- At the hot end of a welding torch, this piece carries the contact tip and the nozzle's insulator, and lets out the shielding gas.
- Datum: the end of the neck tube; plus is toward the arc.
- Neck: copper tube, 14 mm outside, 8 mm bore. Gas flows in it round a 4 mm steel liner, which runs on to +18 mm.
- Insulator: bought. Its 18.2 mm bore reaches from −8 to +2 mm, and its M14×1 thread from there to +12 mm.
- Gas nozzle: surrounds everything beyond +12 mm with an 18.5 mm bore, and must stay insulated from this piece.
- Contact tip: M6 thread, with its shoulder at +26 mm.
- 420 A at 60% duty, radiant heat, spatter. Tip and insulator are unscrewed often; the joint to the neck stays.
- 400 pieces a year.

The piece is a stack of threads and seats on one axis, so it is turned from brass.

A cup, 18 mm outside and 14.1 mm inside, slips 8 mm over the neck and is silver-soldered, which stands the heat better than a soft joint. In front of it come a thread relief and the M14×1 thread for the insulator. A 12 mm nose then runs to 26 mm, where the tip's shoulder lands. It leaves 3.2 mm all round to the nozzle for insulation and gas.

The M6 thread is 10 mm deep. Behind it a 5 mm bore guides the liner and leaves 7 mm² for gas. One 2 mm cross hole at 14 mm, just in front of the insulator, makes two outlets with 6.3 mm² together, so the gas enters the nozzle from both sides.

That cross hole is also the tightest place for the current: about 80 mm², or 5.3 A/mm² at 420 A.

CAD program (CadQuery, mm):

```python
"""Tip holder."""

import cadquery as cq

LEAD = 0.5  # chamfer on seats, spigots and shaft ends
NECK_TUBE = 14
HOLDER_THREAD = (14, 1, 4, 12)  # diameter, pitch, z from, z to

seat = (NECK_TUBE + 0.1) / 2
thread, _, low, high = HOLDER_THREAD
crest = thread / 2

TIP_HOLDER = [
    # outside, upwards
    (seat + LEAD, -8),
    (9 - LEAD, -8),
    (9, -8 + LEAD),
    (9, 2 - LEAD),
    (9 - LEAD, 2),
    (6.2, 2),
    (6.2, low),
    (crest - 0.28, low),
    (crest, low + 0.28),
    (crest, high - 0.35),
    (crest - 0.35, high),
    (6, high),
    (6, 26 - LEAD),
    (6 - LEAD, 26),
    # inside, downwards
    (2.5, 26),
    (2.5, LEAD),
    (2.5 + LEAD, 0),
    (seat, 0),
    (seat, -8 + LEAD),
]

# turned piece, with the M6 thread for the tip in its top
holder = (
    cq.Workplane("XZ")
    .polyline(TIP_HOLDER)
    .close()
    .revolve(360, (0, 0, 0), (0, 1, 0))
    .faces(">Z")
    .workplane(origin=(0, 0, 26))
    .hole(6, 10)
)

# cross hole through both walls
cross_hole = cq.Workplane("YZ", origin=(0, 0, 14)).circle(1).extrude(10, both=True)

result = holder.cut(cross_hole)
```
